We need the part that locks a data plug into its port and springs back by itself. Sizes in mm: x from the middle, y back from the nose's tip, z up from the nose's underside.
- Port: two holes in its top wall, 1.5 wide and 2.0 long, 8.70 apart, catching at y 26.9. The part must ride over the port's front edge on entry, and rise 1.14 above the nose's top (z 5.54) to release.
- Nose: dimples under the holes, floor at z 5.34, x 3.7 to 4.9 each side.
- Housing: recesses 7.0 long centred on y 56.5, floor at z 9.3, in a body 18.7 wide; two 2.0 rivets at x ±7.3.
- Release tab: 6.5 wide, top at z 9.75, slides beneath. Its front end, top at z 9.9, rises by up to 1.04 to lift this part from below, ending at y 35.4.
- Load: 89 N along the plug, shared by both holes.
- Dry indoor air to 60 °C; 200,000 a year.

One strip can be hook, spring and mounting at once. I use 0.6 stainless 420, stamped and formed soft in a progressive die, then hardened. That allows an inside bend radius of 0.9, which the short barbs need.

Two wings, 18.5 over both, lie in the recesses and bridge the tab with 0.25 to spare. A tongue 6.6 wide runs forward and steps down at 45° to the head. Left level, it would only lay the barbs on the dimples' floors, with nothing to press them down. So I bend it down 1.5° at its root. The barbs, 26.2 forward of it, then lie 0.69 lower when free, and in the plug they press with about 2 N. The program builds the part in this free shape.

At 17.7 from the root the tab lifts the tongue by 0.94 from where it sits, and so by 0.94 + 0.46 from where it lies free. That raises the barbs by about (0.94 + 0.46) × (1 + 1.5 × 8.5 / 17.7) − 0.69 = 1.7. They need 1.34 from the dimples.

The barbs span 9.2. Their fronts slope at 33.5° to climb the port's edge, and their rear faces are raked 11.5° so they stay hooked as the head turns under load. At 89 N the tongue bends with 89 × 4.26 / 0.396 = 960 MPa at most, hence the hardening. Round reliefs of R0.5 at the head and R0.75 at the root keep the bends from tearing.

The part in CadQuery (millimetres):

```python
"""Latch. Stainless spring strip, formed soft and then hardened. Its tongue is the spring that seats the barbs."""

from math import radians, tan
import cadquery as cq

NOSE_W = 17.14
NOSE_H = 5.54
NOSE_L = 28.5
TOP = 10.6
RECESS_Z = 9.3
RIVET_X = 7.3
RIVET_Y = 56.5
CARD_Y = 0.6
LATCH_T, LATCH_W, WING_W, WING_L, BEND_R, KNEE_R = 0.6, 6.6, 18.5, 6.8, 0.9, 1.0
CATCH_Y, BARB_SPAN, BARB_H, BARB_LAND, BARB_LEAD, HEAD_L = CARD_Y + 26.28, 9.2, 1.2, 0.1, 33.5, 2.1
RAKE, HOOK_H = 11.5, 1.0  # at 89 N the head turns 7 degrees, and the rake that is left holds down to a friction of 0.12
SINK = 0.2
NECK_W, NECK_L, NECK_R = 6.1, 1.1, 0.5  # relief for the barbs' bends
WAIST_W, WAIST_R = 5.6, 0.75  # round reliefs keep the tongue's root out of the wings' bends
FOOT_Y, SLOPE, JOG, LATCH_HOLE = 27.7, 45, 32, 2.1
PRELOAD = 1.5  # degrees that the tongue is bent down at its root, further than it sits: about 2 N on the barbs
TONGUE_Z, HEAD_Z, WING_Z = TOP - LATCH_T / 2, NOSE_H + BARB_H + LATCH_T / 2, RECESS_Z + LATCH_T / 2  # middle planes
KNEE_Y = FOOT_Y + (TONGUE_Z - HEAD_Z) / tan(radians(SLOPE))
JOG_X, ROOT_Y, HOOK = 3.7, RIVET_Y - WING_L / 2, HOOK_H * tan(radians(RAKE))
TIP_Y, TIP_Z = CATCH_Y + SINK * tan(radians(RAKE)), NOSE_H - SINK


def across(points, width):
    """A side profile (y, z), extruded about the middle plane."""
    return cq.Workplane("YZ").polyline(points).close().extrude(width / 2, both=True)


def fold(strip, centres, r):
    """Rounds the edges that have these centres."""
    edges = [strip.edges(cq.selectors.NearestToPointSelector(c)).val() for c in centres]
    return strip.newObject(edges).fillet(r)


def bent(piece):
    """Turns a piece of the tongue or head, laid out as it sits, down to where it lies free."""
    return piece.rotate((0, ROOT_Y, TOP), (1, ROOT_Y, TOP), PRELOAD)


half = LATCH_T / 2

# tongue: the leaf spring
miter = half * tan(radians(SLOPE / 2))
start, end = CATCH_Y - HEAD_L, ROOT_Y
foot_low, foot_high = (FOOT_Y + miter, HEAD_Z - half), (FOOT_Y - miter, HEAD_Z + half)
knee_low, knee_high = (KNEE_Y + miter, TONGUE_Z - half), (KNEE_Y - miter, TONGUE_Z + half)
tongue = across(
    [
        (start, HEAD_Z - half), foot_low, knee_low, (end, TONGUE_Z - half),
        (end, TONGUE_Z + half), knee_high, foot_high, (start, HEAD_Z + half),
    ],
    LATCH_W,
)
tongue = fold(tongue, [(0, *foot_high)], BEND_R)
tongue = fold(tongue, [(0, *foot_low)], BEND_R + LATCH_T)
tongue = fold(tongue, [(0, *knee_low)], KNEE_R)
tongue = fold(tongue, [(0, *knee_high)], KNEE_R + LATCH_T)

# wings, bridged over the tab
low = JOG_X + (TONGUE_Z - WING_Z) / tan(radians(JOG))
miter = half * tan(radians(JOG / 2))
under = [(WING_W / 2, WING_Z - half), (low - miter, WING_Z - half), (JOG_X - miter, TONGUE_Z - half)]
over = [(WING_W / 2, WING_Z + half), (low + miter, WING_Z + half), (JOG_X + miter, TONGUE_Z + half)]
wings = (
    cq.Workplane("XZ", origin=(0, ROOT_Y, 0))
    .polyline([(-x, z) for x, z in under] + under[::-1] + over + [(-x, z) for x, z in over[::-1]])
    .close()
    .extrude(-WING_L)
)
wings = fold(wings, [(side * x, RIVET_Y, z) for x, z in (over[1], under[2]) for side in (-1, 1)], BEND_R)
wings = fold(wings, [(side * x, RIVET_Y, z) for x, z in (under[1], over[2]) for side in (-1, 1)], BEND_R + LATCH_T)

latch = bent(tongue).union(wings)
latch = (
    latch.copyWorkplane(cq.Workplane("XY", origin=(0, 0, TOP)))
    .pushPoints([(-RIVET_X, RIVET_Y), (RIVET_X, RIVET_Y)])
    .hole(LATCH_HOLE)
)
latch = (
    latch.copyWorkplane(cq.Workplane("XY", origin=(0, 0, TOP)))
    .pushPoints([(side * (WAIST_W / 2 + WAIST_R), ROOT_Y) for side in (-1, 1)])
    .hole(2 * WAIST_R)
)

# head with two barbs, hooked behind and sloped in front; round reliefs where it leaves the tongue
neck, land = CATCH_Y - HOOK, TIP_Y - BARB_LAND
x = BARB_SPAN / 2
head = (
    cq.Workplane("XZ", origin=(0, neck + NECK_R, 0))
    .polyline([
        (-x, TIP_Z), (-x, HEAD_Z + half), (x, HEAD_Z + half), (x, TIP_Z),
        (x - LATCH_T, TIP_Z), (x - LATCH_T, HEAD_Z - half), (LATCH_T - x, HEAD_Z - half), (LATCH_T - x, TIP_Z),
    ])
    .close()
    .extrude(HEAD_L + NECK_R - HOOK)
)
middle = (start + neck + NECK_R) / 2
head = fold(head, [(side * (x - LATCH_T), middle, HEAD_Z - half) for side in (-1, 1)], BEND_R)
head = fold(head, [(side * x, middle, HEAD_Z + half) for side in (-1, 1)], BEND_R + LATCH_T)
reliefs = (
    cq.Workplane("XY", origin=(0, neck + NECK_L / 2, NOSE_H + HOOK_H))
    .pushPoints([(side * (NECK_W / 2 + 2), 0) for side in (-1, 1)])
    .rect(4, NECK_L)
    .extrude(TOP - NOSE_H - HOOK_H)
    .edges("|Z")
    .fillet(NECK_R)
)
hook = across([(TIP_Y, TIP_Z), (NOSE_L, TIP_Z), (NOSE_L, NOSE_H + HOOK_H), (neck, NOSE_H + HOOK_H)], NOSE_W)
lead = across([(land, TIP_Z), (land - HEAD_L, TIP_Z), (land - HEAD_L, TIP_Z + HEAD_L * tan(radians(BARB_LEAD)))], NOSE_W)

result = latch.union(bent(head)).cut(bent(reliefs)).cut(bent(hook)).cut(bent(lead))
```
